Owners of this cabinet want one shelf that they can move by hand, without tools. It lies between sides 1,050 mm apart, on four steel pins. Each pin is 5 mm thick and stands 8.5 mm out of the side, with a 7 mm collar over the first 1.5 mm. Measured from the cabinet's front, the pins are at 83 and 344 mm. The closed doors reach back to 16 mm and the back sheet begins at 381. When open, the doors leave 973 mm between them.

It has to hold 12 kg of plates for years without a visible sag, and give at least 300 mm of depth. A tug on a stack of plates mustn't pull the shelf off its pins. It is painted, for a heated room. 800 a year.

Sag decides the board. The plates and the shelf's own 4 kg or so come to about 160 N, spread over 1,050 mm on a section of 335 x 18 mm. Plywood at about 7,000 N/mm² then bends 2.1 mm. MDF would start at more than twice that and creep far more. Plywood creeps too: under years of plates its 2.1 mm grow to about 3.8 mm, or 1/275 of the span. The eye notices a sag from about 2.6 mm per metre, which is 2.7 mm here, so the shelf as drawn misses that need over the years. The board must be 21 mm thick: with its greater weight it bends 1.4 mm at first and about 2.5 mm in the end.

The shelf is 1,046 mm long, which leaves 2 mm at each end for the pins' collars and for lifting it out. That is too long to slide straight out between the open doors. For a new height it stays inside: each end is lifted in turn and its two pins are moved. To take it out, the pins at one end are pulled, that end is lowered and the other raised, and it comes out at a slant of about 25 degrees. It also stops 2 mm short of the back sheet.

Four notches in the underside drop over the pins. They are 5.6 mm wide for a 5 mm pin, and 3 mm deep, so the shelf must be lifted before it can slide forward. They reach 10.8 mm in from the ends, past the pins' tips, and leave 15 mm of board above. A saw and one routing pass make it.

The part in CadQuery (millimetres):

```python
"""Adjustable shelf. The origin is at the middle of its rear edge, at mid-thickness, 379 mm behind the cabinet's front; y runs to the rear and z up."""

import cadquery as cq

WIDTH = 1100
FRAME = 25  # sides, corners, top and bottom
BOARD = 18  # the shelf's thickness, of veneered plywood, as MDF would creep too much over this span
SHELF_D = 335
SHELF_PLAY = 2  # at each end of the adjustable shelf, and behind it
NOTCH_W, NOTCH_L, NOTCH_DEPTH = 5.6, 8, 3  # over each pin, so that the shelf can't slide out
SYSTEM_SETBACK = 37
BACK_Y = 381
HANDS = -1, 1
INNER = WIDTH / 2 - FRAME
PIN_Y = (BACK_Y - SHELF_D + SYSTEM_SETBACK, BACK_Y - SYSTEM_SETBACK)

notches = (
    cq.Workplane("XY", origin=(0, 0, -BOARD / 2))
    .pushPoints([(s * (INNER - SHELF_PLAY), y - (BACK_Y - SHELF_PLAY)) for s in HANDS for y in PIN_Y])
    .slot2D(2 * NOTCH_L + NOTCH_W, NOTCH_W)
    .extrude(NOTCH_DEPTH)
)

shelf = (
    cq.Workplane("XY", origin=(0, -SHELF_D / 2, 0))
    .box(2 * (INNER - SHELF_PLAY), SHELF_D, BOARD)
    .cut(notches)
)

result = shelf
```
